The outer half of a drone arm's folding joint; 400 a year, outdoors and wet. Datum: the arm's axis at the plane where the two halves butt, x outward.

- It holds a carbon tube of 30 x 26, whose end is at x = 22.
- It swings 65° on a 7 mm pin, square to the arm, 10.5 off the axis, and must stop there against the inner half.
- The inner half's fork is 10.3 wide inside. Two 0.5 mm friction washers of 12 diameter share that room.
- A locking sleeve, bored 40.4 with a 36.6 neck, pulls outboard-to-inboard on a shoulder at x = 13.5. Unlocked, it slides outward until its end is at x = 49.5.
- Leads pass through a bush for a 14 mm hole, 10 deep, 3 off the axis on the side away from the pin.

The rotor lifts 260 N at worst, 303 from the datum.

79 N m (260 N x 303 mm) passes through a small joint, so this is 7075, turned in one chucking and then milled. Anodising protects the rubbing faces.

The head is 40 across and 13.5 long. Its rear step is the shoulder that the sleeve pulls on. Behind it the barrel is 36.2, which gives a 3 mm wall round the tube and lets the sleeve's neck slide. The tube is bonded over 38 mm in a 30.2 bore. Two M3 pin screws secure it at x = 53, where their heads just clear the sleeve at the end of its travel.

The tongue is 9 wide, which leaves 0.3 in the fork beside the washers. Its eye is 7.1, so the butting faces can seat before the pin binds. The tongue's lower face is held to 0.02, because it lines up the two heads for the sleeve.

Beyond the pin the head is cut back by 32.5°, half the swing, as a flat stop. A 26 mm funnel leads the cables from bush to tube.

The model, in build123d:

```python
"""Tongue socket."""

import math
from build123d import *

LEAD_IN = 0.4
BOND = 0.2
TUBE_D = 30
SOCKET_WALL = 3
TUBE_SEAT = TUBE_D + BOND
SOCKET_D = TUBE_SEAT + 2 * SOCKET_WALL
FOLD_LEAN, FOLD_RANGE = 45, 65  # of the hinge from straight below; the folded arms lie fore and aft
TONGUE_L = 60
SOCKET_FLOOR = 22
TONGUE_PIN = 53
HEAD_D, TONGUE_HEAD = 40, 13.5
LEAD_BORE = 14
LEAD_Y = -3
FUNNEL_D = 26
FUNNEL_END = 10
HINGE_Y = 10.5
HINGE_D = 7
KNUCKLE_R = 6
KNUCKLE_ROOM = 6.2
TONGUE_W = 9
PIN_PLAY = 0.1
HINGE = [(0, HINGE_Y)]
SOCKET_PINS = (90 - FOLD_LEAN, 90 + FOLD_LEAN)  # turned from +z about x; in either hand one is on top and one on the outer side


def rounded(corners):
    """A polygon of (x, y) or (x, y, radius) corners."""
    with BuildSketch(mode=Mode.PRIVATE) as sketch:
        turn = sum(a[0] * b[1] - a[1] * b[0] for a, b in zip(corners, corners[1:] + corners[:1]))
        Polygon(*[c[:2] for c in (corners if turn > 0 else corners[::-1])], align=None)
        for x, y, *radius in corners:
            if radius:
                fillet(sketch.vertices().sort_by_distance((x, y, 0))[0], radius[0])
    return sketch.sketch


def about_x(profile):
    """The section of a round piece from (diameter, x) corners."""
    return rounded([(x, d / 2, *radius) for d, x, *radius in profile])


def bore(d, places, plane, depth):
    """Round holes (or bosses) from a plane along its normal."""
    with BuildSketch(plane, mode=Mode.PRIVATE) as sketch:
        with Locations(*places):
            Circle(d / 2)
    return Part() + [Solid.extrude(face, plane.z_dir * depth) for face in sketch.sketch.faces()]


def level(z):
    return Plane.XY.offset(z)


def across(x):
    """A plane square to x; its sketch axes are y and z."""
    return Plane.YZ.offset(x)


def pin_holes(d, pins, reach):
    """Radial holes at (x, turn) in a piece that lies along x; they are turned about x from +z."""
    return [bore(d, [(x, 0)], Plane(Rot(turn, 0, 0)), reach) for x, turn in pins]


def stop_wedge(way):
    """What a head loses beyond the hinge, toward -x or +x. The two faces that are left lie flat on each other at the fold's end."""
    reach = HEAD_D / 2
    return rounded([*HINGE, (way * reach * math.tan(math.radians(FOLD_RANGE / 2)), HINGE_Y + reach), (0, HINGE_Y + reach)])


def socket_bore(length):
    """Tube seat and funnel of a hinge socket, from its mouth to the middle of its butting face."""
    way, c = math.copysign(1, length), LEAD_IN
    return [(TUBE_SEAT + 2 * c, length), (TUBE_SEAT, length - way * c), (TUBE_SEAT, way * SOCKET_FLOOR), (FUNNEL_D, way * SOCKET_FLOOR),
            (FUNNEL_D, way * FUNNEL_END), (0, way * FUNNEL_END), (0, 0)]


c = LEAD_IN
with BuildPart() as part:
    revolve(about_x([(HEAD_D, 0), (HEAD_D, TONGUE_HEAD), (SOCKET_D, TONGUE_HEAD), (SOCKET_D, TONGUE_L - 2 * c),
                     (SOCKET_D - 2 * c, TONGUE_L), *socket_bore(TONGUE_L)]), Axis.X)
    add(bore(LEAD_BORE, [(LEAD_Y, 0)], across(0), FUNNEL_END), mode=Mode.SUBTRACT)
    extrude(stop_wedge(1), HEAD_D / 2, both=True, mode=Mode.SUBTRACT)
    add(bore(2 * KNUCKLE_R, HINGE, level(-TONGUE_W / 2), TONGUE_W))
    for side in (1, -1):
        add(bore(2 * KNUCKLE_ROOM, HINGE, level(side * TONGUE_W / 2), side * HEAD_D), mode=Mode.SUBTRACT)
    add(bore(HINGE_D + PIN_PLAY, HINGE, level(-HEAD_D / 2), HEAD_D), mode=Mode.SUBTRACT)
    add(pin_holes(3, [(TONGUE_PIN, turn) for turn in SOCKET_PINS], SOCKET_D), mode=Mode.SUBTRACT)

result = part.part
```
